- Links the forearm brace of a gripping hand to the slider that moves its fingers; it pulls to close them and pushes to open them.
- Two parallel 8 mm pins, 73.5 mm apart. Take the front one as datum.
- Front: the slider's tail, a 5 mm tongue that ends 8.4 mm behind the pin. Its 13.1 mm shaft starts 8.6 mm ahead of the pin.
- The front pin is an M8 bolt with a 15 mm head and a 14 mm nut, 21.6 mm long under the head, its last 10 mm threaded.
- Rear: a fork with a 5.6 mm gap, open 12 mm behind its pin.
- When the hand is fully open, this part must stop on a flat hub face 8 mm ahead of the front pin, outside a 13.5 mm bore. The bolt's head and nut mustn't touch first.
- Force either way: 47 N, rising to 113 N at full effort.
- 20 a year.

The front neighbour is a tongue and the rear one a fork, so the rod is a fork that narrows to a 5 mm tongue. The fork is 17 mm wide with a 5.6 mm gap. Its slot runs 9.3 mm behind the pin, 0.9 mm past the slider's tail.

Its nose reaches 8 mm ahead of the pin. The bolt's head has a radius of 7.5 mm, so both cheeks land on the hub first, and at 17 mm across they span the 13.5 mm bore.

Behind the fork the bar is 5 × 13 mm. Pushing could buckle it, but at 2.5 GPa the limit is π² × 2,500 × 135 / 73.5² = 620 N, far above 113 N. The rear eye has a radius of 8 mm.

Printed in PLA on its edge, the rod has strands along the pull and upright fork cheeks. The rear hole is then drilled to 8.4 mm and the fork's thread is chased. That drill mustn't go through the fork, where it would cut the thread away.

The part in FreeCAD (millimetres):

```python
"""Pushrod. The origin is in the fork's hole."""

import math
import FreeCAD as App
import Part
from FreeCAD import Vector

PUSHROD = 73.5
THREAD, PITCH = 8, 1.25  # M8, ISO form: printed with its piece and then chased clean
CORE = 6.9
NUT_FORM = (7.34, 30)  # pitch diameter and flank angle of every inside thread: M8-6H
PIVOT_HOLE = 8.4  # in every tongue, drilled to size after printing
PILOT_HOLE = 8.2  # steadies the bolt in its fork, ahead of the thread
TONGUE, FORK = 5, 17
FORK_GAP = 5.6  # free joints: the bolt's head only just seats
LEAD_IN = 0.5
BOLT_LENGTH, THREAD_LENGTH = 21.6, 10  # the plain shank reaches through the tongue into the second cheek
PILOT_END = BOLT_LENGTH - THREAD_LENGTH + 1  # under the head: a tapped hole's thread starts clear of the bolt's run-out
TAIL_TURN = 5
EAR_BOSS = 0.5  # this part has no such boss: the length only carries the tapped bore's cutter farther past the fork
ROD_H, ROD_BLEND = 13, (9.5, 18)
ROD_NOSE, ROD_CORNER = 8, 5  # both cheeks butt on the hub and end the opening stroke, with the bolt's head and its nut clear
ROD_SLOT = 9.3
ROD_EYE_R = 8  # inside the rear neighbour's fork

ORIGIN = Vector(0, 0, 0)
X, Y, Z = Vector(1, 0, 0), Vector(0, 1, 0), Vector(0, 0, 1)


def tan(degrees):
    return math.tan(math.radians(degrees))


def rounded(corners):
    """A face through corners (u, v, radius)."""
    bends = []
    for i, (u, v, radius) in enumerate(corners):
        corner = Vector(u, v, 0)
        if not radius:
            bends.append((corner, corner, corner))
            continue
        before, after = corners[i - 1], corners[(i + 1) % len(corners)]
        back = (Vector(before[0], before[1], 0) - corner).normalize()
        ahead = (Vector(after[0], after[1], 0) - corner).normalize()
        half = back.getAngle(ahead) / 2
        reach = radius / math.tan(half)
        middle = corner + (back + ahead).normalize() * (radius / math.sin(half) - radius)
        bends.append((corner + back * reach, middle, corner + ahead * reach))
    edges = []
    for i, (start, middle, end) in enumerate(bends):
        edges.append(Part.LineSegment(bends[i - 1][2], start).toShape())
        if corners[i][2]:
            edges.append(Part.Arc(start, middle, end).toShape())
    return Part.Face(Part.Wire(edges))


def both_sides(half):
    """Corners (x, half width, radius) and their mirror image about the x axis."""
    return half + [(x, -y, r) for x, y, r in reversed(half)]


def upright(shape):
    """A shape drawn in XY, stood up on the XZ plane."""
    return shape.rotated(ORIGIN, X, 90)


def fork_plan(start, blend, end):
    """Plan of a link that narrows from a fork to a tongue."""
    wide, narrow = (blend[0] + share * (blend[1] - blend[0]) for share in (0.3, 0.7))
    return rounded(both_sides([(start, FORK / 2, 0), (wide, FORK / 2, 3.5), (narrow, TONGUE / 2, 3.5), (end, TONGUE / 2, 0)]))


def pivot_bore(x, z, width, d=PIVOT_HOLE):
    """A hole along y through a wall of that width, with a lead-in at each mouth."""
    r, half = d / 2, width / 2
    profile = rounded(both_sides([(0, half + 1, 0), (r + LEAD_IN + 1, half + 1, 0), (r, half - LEAD_IN, 0)]))
    return profile.revolve(ORIGIN, Y, 360).translated(Vector(x, 0, z))


def fork_mouth(x, z, eye, gap, facing=180):
    """The lead-in round the nose of a fork whose cheeks have the radius eye."""
    profile = rounded(both_sides([(eye - LEAD_IN - 0.2, gap / 2 - 0.2, 0), (eye + LEAD_IN, gap / 2 + 2 * LEAD_IN, 0)]))
    mouth = profile.revolve(ORIGIN, Y, 160)
    return mouth.rotated(ORIGIN, Y, -facing - 80).translated(Vector(x, 0, z))


def thread_groove():
    """One turn of the groove of a nut. It starts on +x at z = 0."""
    pitch_d, flank = NUT_FORM
    root, mouth = THREAD / 2 + 0.04, CORE / 2 - 0.04
    profile = rounded(both_sides([(r, PITCH / 4 + way * abs(r - pitch_d / 2) * tan(flank), 0) for r, way in ((root, -1), (mouth, 1))]))
    helix = Part.makeHelix(PITCH, PITCH, THREAD / 2)
    return helix.makePipeShell([upright(profile).OuterWire], True, True)


def thread_turns(low, high, phase=0):
    """The places of a groove's turns that start between two heights, a whole number of pitches from phase."""
    return [Vector(0, 0, phase + k * PITCH) for k in range(math.ceil((low - phase) / PITCH), math.floor((high - phase) / PITCH) + 1)]


def seat(pin, y, slot=0):
    """The place of a bolt whose head bears on the face at y of a pivot; slot is the angle at which it came to stand."""
    return App.Placement(Vector(pin[0], y, pin[1]), App.Rotation(X, -90 if y > 0 else 90) * App.Rotation(Z, slot))


def bolt_socket(mouth, floor):
    """The room for a bolt between two depths under its head: lead-in, pilot, thread and a pointed floor"""
    r, core, step = PILOT_HOLE / 2, CORE / 2, -PILOT_END
    profile = rounded([(0, 1 - mouth, 0), (r + LEAD_IN + 1, 1 - mouth, 0), (r, -mouth - LEAD_IN, 0), (r, step, 0),
                       (core, step + core - r, 0), (core, -floor, 0), (0, -floor - 0.3 * CORE, 0)])
    socket = upright(profile).revolve(ORIGIN, Z, 360)
    groove = thread_groove()
    for turn in thread_turns(3 - floor, step):
        socket = socket.fuse(groove.translated(turn))
    return socket


def fork_bore(place):
    """The way of a bolt through a fork: plain in the first cheek, threaded right through the second"""
    return bolt_socket(0, FORK + EAR_BOSS + 4 * PITCH).transformed(place.toMatrix())


TAIL_SEAT = seat((0, 0), -FORK / 2, TAIL_TURN)

rod = rounded(both_sides([(-ROD_NOSE, ROD_H / 2, ROD_CORNER), (PUSHROD, ROD_H / 2, 0)])).extrude(Vector(0, 0, 2 * FORK))
# The eye's seam lies inside the rod
eye = Part.makeCylinder(ROD_EYE_R, 2 * FORK, Vector(PUSHROD, 0, 0)).rotated(Vector(PUSHROD, 0, 0), Z, 180)
rod = upright(rod.fuse(eye).removeSplitter().translated(Vector(0, 0, -FORK)))
# The fork's shoulders are round about its hole, with their seam beyond the nose
shoulders = fork_plan(0, ROD_BLEND, PUSHROD + ROD_H).revolve(ORIGIN, Y, 360).rotated(ORIGIN, Y, 180)
rod = rod.common(shoulders)
rod = rod.cut(Part.makeBox(2 * ROD_SLOT, FORK_GAP, 2 * ROD_H, Vector(-ROD_SLOT, -FORK_GAP / 2, -ROD_H)))
rod = rod.cut(fork_mouth(0, 0, ROD_NOSE, FORK_GAP))
rod = rod.cut(pivot_bore(PUSHROD, 0, TONGUE))
rod = rod.cut(fork_bore(TAIL_SEAT))

result = rod
Part.show(result)
```
